The air cylinder that works a gripper's carton presser has to swing through about 6° on a fixed pin, and this piece joins the two. The pin is 10 mm thick and crosses between two cheeks whose inner faces are 68 mm apart; dry bushes, 12 mm outside and 8 mm long, run on it. From the pin's axis, the cylinder's rear face lies 20 mm away. It is 65.5 mm square, with M8 threads at (±23.25, ±23.25). The cylinder pushes with 1,178 N and pulls with 1,057 N. Its screws must go in from the pin's side. Production is 300 a year.

The piece needs a flat foot for the cylinder and a wide bearing for the pin. It is sawn from 6061 flat bar and milled to 67 mm, which leaves 0.5 mm of play at each cheek.

The foot is 65 mm long and 8 mm thick. Across it stands a ridge 24 mm wide with the pin's bore, narrow enough for the four M8 heads to pass on either side. In pull, each half of the foot bends with 530 x 11 = 5,800 N mm, only 8 MPa.

The 12 mm bore runs right through and takes a bush at each end, close to the cheeks, so the pin hardly bends. The bushes see 1,178 / (2 x 10 x 8) = 7.4 MPa. The ridge keeps at least 6 mm of metal on all sides of the bore.

The model, in build123d:

```python
"""Cylinder eye."""

from types import SimpleNamespace as Sizes
from build123d import *

def grid(xs, ys):
    return [(x, y) for x in xs for y in ys]


LEAD = 0.5
CLEAR = {3: 3.4, 4: 4.5, 5: 5.5, 6: 6.6, 8: 9, 10: 11, 12: 13.5, 16: 17.5}
BORED_TO, G8 = 100, 0.05  # larger seats are circle-milled, not bored, and all but the close ones have so much more room
PRESS = Sizes(wide=65.5, cap=16, dead=45, collar=0, nose=0, bore=50, rod=16, out=8, m=12, pitch=1.25, thread=22, nut=6, across=18,
              screw=8, holes=grid((-23.25, 23.25), (-23.25, 23.25)), stroke=50, push=1178, pull=1057)  # ISO 21287
BRACKET_GAP = 68
SIDE_PLAY = 0.5
BUSH_OD = 12
EYE_BACK, EYE_BLOCK, EYE_FOOT, EYE_RIDGE = 20, (65, 32), 8, 24  # pin to seat; height and length
UP = (Align.CENTER, Align.CENTER, Align.MIN)
ORIGIN = [(0, 0)]


def disc(d, z0, z1, at=ORIGIN, mode=Mode.ADD):
    with Locations(*[(x, y, min(z0, z1)) for x, y in at]):
        Cylinder(d / 2, abs(z1 - z0), align=UP, mode=mode)


def bore(d, z0, z1, at=ORIGIN):
    disc(d, z0, z1, at, Mode.SUBTRACT)


def block(xs, ys, zs, mode=Mode.ADD):
    with Locations((sum(xs) / 2, sum(ys) / 2, sum(zs) / 2)):
        Box(abs(xs[1] - xs[0]), abs(ys[1] - ys[0]), abs(zs[1] - zs[0]), mode=mode)


def funnel(d, mouth, way, size, at=ORIGIN):
    """A 45 degree cone at the mouth of a hole that runs in the direction way."""
    with Locations(*[Location((x, y, mouth), (0 if way > 0 else 180, 0, 0)) for x, y in at]):
        Cone(d / 2 + size, d / 2, size, align=UP, mode=Mode.SUBTRACT)


def fitted(d, close=False):
    return d if close or d <= BORED_TO else d + G8


def seat(d, mouth, end, at=ORIGIN, close=False):
    """A fitting bore with its lead-in."""
    bore(fitted(d, close), mouth, end, at)
    funnel(fitted(d, close), mouth, end - mouth, LEAD, at)


def facing(origin, z_dir, x_dir):
    return Plane(origin, x_dir, z_dir).location


def radial(angle):
    """A frame that looks out from the z axis; its y is the height."""
    return Rot(0, 0, angle) * facing((0, 0, 0), (1, 0, 0), (0, 1, 0))


EYE_W = BRACKET_GAP - 2 * SIDE_PLAY
ACROSS = radial(0)

with BuildPart() as eye:  # z along the cylinder, from the pin
    block((-EYE_W / 2, EYE_W / 2), (-EYE_BLOCK[0] / 2, EYE_BLOCK[0] / 2), (EYE_BACK - EYE_FOOT, EYE_BACK))
    block((-EYE_W / 2, EYE_W / 2), (-EYE_RIDGE / 2, EYE_RIDGE / 2), (EYE_BACK - EYE_BLOCK[1], EYE_BACK))
    bore(CLEAR[PRESS.screw], EYE_BACK - EYE_FOOT, EYE_BACK, PRESS.holes)
    with Locations(ACROSS):
        seat(BUSH_OD, EYE_W / 2, 0)
        seat(BUSH_OD, -EYE_W / 2, 0)

result = eye.part
```
